The heavy round lid of a vacuum chamber swings up on one hinge. This is the lid's half of it. Datum: the hinge pin's axis; the lid lies to the front.

- Lid: Ø348, its centre 196 in front of the pin, underside 4 below the pin's axis, top 14 above. The part is welded to its edge.
- Pin: Ø12, in two bought bushes of 14 outside diameter and 15 long.
- Fixed half: two lugs 50.4 apart, with a flat floor 16 below the pin that reaches 22 behind it.
- The lid opens by 75°, and this hinge must stop it there.
- A gas spring holds the open lid on its stop with 4 N m. Allow for 100 N more by hand at the lid's front edge, 370 from the pin.
- Clean-room surroundings; no paint. 40 a year.

The floor of the fixed half can serve as the stop, so the tongue gets a heel: a flat 16 mm from the pin's axis, cut at 75°. When the lid is open, the flat lies level on that floor. It bears on up to 19 mm behind the pin, and no separate stop is needed.

As drawn, though, the flat begins right under the pin and is just as deep as the floor. If it comes out 0.1 mm too far from the axis, its inner edge strikes 6° early, only 1.8 mm behind the pin, and 41 N m press there with 41/0.0018 = 23 kN. Before the part is made, the inner 8 mm of the flat must be cut back by 0.5 mm; the same error then costs 0.7°, and the force stays at 41/0.0082 = 5 kN.

Hand and spring together give 100 x 0.37 + 4 = 41 N m. At the heel's far edge that is 41/0.019 = 2.2 kN, spread over 50 mm of width. In the 50 x 18 section at the lid it bends by 41 000/2700 = 15 MPa.

The tongue is 50 wide, with 0.4 mm of play between the lugs. Its underside around the pin is 13 below the axis, so it turns clear of the floor. One 14 mm bore, reamed right through, keeps both bushes in line. The front is milled to the lid's radius for the weld. It is 304, milled from a block.

CAD program (FreeCAD, mm):

```python
"""Hinge tongue. The origin lies on the pin; the heel lands on the fixed half's floor when the lid is open."""

import math
import FreeCAD as App
import Part
from FreeCAD import Vector

FRAME_H = 920
FRAME_Z = 90
FRAME_TOP = FRAME_Z + FRAME_H
DECK_T = 6
SKIN_T = 1
DECK_Z = FRAME_TOP + DECK_T + SKIN_T
RIM_D = 348
FLOOR_T = 16
SHELL_H = 386
RIM_T = 18
FLOOR_Z = DECK_Z + FLOOR_T
RIM_Z = FLOOR_Z + SHELL_H
LID_Z = RIM_Z + RIM_T
HINGE_Y = 196
HINGE_Z = 1441
HINGE_PIN = 12
KNUCKLE_R = 14
HEEL = 16
TONGUE_W = 50
LID_OPEN = 75
BUSH_D = HINGE_PIN + 2


def polar(radius, angle, z=0):
    return Vector(radius * math.cos(math.radians(angle)), radius * math.sin(math.radians(angle)), z)


def prism(points, start, end):
    outline = [Vector(start, y, z) for y, z in points]
    return Part.Face(Part.makePolygon(outline + outline[:1])).extrude(Vector(end - start, 0, 0))


def rod(d, start, end):
    way = Vector(*end) - Vector(*start)
    return Part.makeCylinder(d / 2, way.Length, Vector(*start), way)


heel = polar(HEEL, LID_OPEN - 90)
toe, low = heel.x + (KNUCKLE_R - heel.y) / math.tan(math.radians(LID_OPEN)), LID_Z - HINGE_Z
tongue = prism([(-30, low), (-13, low), (-6, -13), (6, -13), (heel.x, heel.y), (toe, KNUCKLE_R), (-30, KNUCKLE_R)], -TONGUE_W / 2, TONGUE_W / 2)
corner = [e for e in tongue.Edges if e.CenterOfMass.distanceToPoint(Vector(0, -13, low)) < 0.001]
tongue = tongue.makeFillet(9, corner)
tongue = tongue.cut(rod(RIM_D, (0, -HINGE_Y, -KNUCKLE_R), (0, -HINGE_Y, KNUCKLE_R)))
tongue = tongue.cut(rod(BUSH_D, (-TONGUE_W / 2, 0, 0), (TONGUE_W / 2, 0, 0)))

result = tongue.removeSplitter()
Part.show(result)
```
